Design the top end of a stand's post. The post is a 75 x 200 mm hollow section with 4 mm walls and 8 mm corners, and a steel channel lies across it with an 8 mm flange. The channel must unbolt, and once the post is closed nobody can reach inside it.

From the post's centre, the flange has 13.5 mm holes at (10, 60) and (10, -60) for M12 x 20 screws, put in from above.

Loaded, the joint takes up to 8.5 kN downward. When the stand is lifted by its channels, the posts and lower frame hang from these screws, about 0.4 kN per post. The stand may wait outdoors. Yearly need: 600, four to a stand.

With no access for nuts, the threads have to be in the cap itself. An M12 x 20 screw through an 8 mm flange leaves 12 mm, so the cap is 12 mm thick. The screw fills the thread, one diameter deep, and hardly reaches into the post. For 0.2 kN a screw that is ample.

The outline is the post's own 75 x 200 mm. Its corners are 3 mm against the post's 8 mm, so they stand out 2 mm over the post's, still under the channel. The downward load passes from the flange through the plate into the walls, and nothing stands out beside the channel. The cap also closes the post's top against rain. Its threads run right through, so the screws are set with medium-strength thread locker, which seals them and still lets the channel unbolt.

S235 is used because the cap is welded on. It is laser cut, then drilled and tapped right through, and painted after welding.

CAD program (FreeCAD, mm):

```python
"""Post cap."""

import FreeCAD as App
import Part
from FreeCAD import Vector

POST = (75, 200)
CAP_THICK = 12
CAP_SCREWS = ((10, -60), (10, 60))
CAP_THREAD = 12


def make_post_cap():
    width, height = POST
    cap = Part.makeBox(width, height, CAP_THICK, Vector(-width / 2, -height / 2, 0))
    uprights = [e for e in cap.Edges if abs(e.CenterOfMass.z - CAP_THICK / 2) < 0.001]
    cap = cap.makeFillet(3, uprights)
    holes = [Part.makeCylinder(CAP_THREAD / 2, CAP_THICK, Vector(x, y, 0)) for x, y in CAP_SCREWS]
    return cap.cut(holes)


result = make_post_cap()
Part.show(result)
```
